A 27 kg spraying drone stands on two runners, and this is one of them. Two legs meet it through bonded tees with 18.2 mm bores, 24 mm wide and centred 66 mm either side of its middle. Foam sleeves and end plugs go on from the ends afterwards. It has to support the craft over at least 450 mm fore and aft. The worst landing, full and nose or tail down at 1 m/s, puts about 750 N on one end. It meets mud, stones and spray. The yearly need is 400.

The tees fix the outside at 18 mm, which leaves length, wall and alloy. At 494 mm the runner covers the asked length with a little over, and each end overhangs its tee by 169 mm. The landing therefore bends it with 750 N x 0.169 m = 127 N m at the tee's face.

A 1 mm wall in 7075 yields at 107 N m and would stay bent. A 1.5 mm wall has a section modulus of 296 mm³ and reaches 148 N m. The margin is modest, and a drop test must confirm the 750 N. In 6061 the same tube would yield near 82.

It is drawn tube, sawn square and anodised. I leave it without holes: the tees are bonded, and the sleeves and plugs push on.

The model, in CadQuery:

```python
"""Skid. It runs along z from one end at z = 0, so its middle is at z = 247."""

import cadquery as cq

LEG_D = 18
SKID_WALL = 1.5
SKID_L = 494

d = LEG_D
wall = SKID_WALL
length = SKID_L

tube = cq.Workplane("XY").circle(d / 2).circle(d / 2 - wall).extrude(length)

result = tube
```
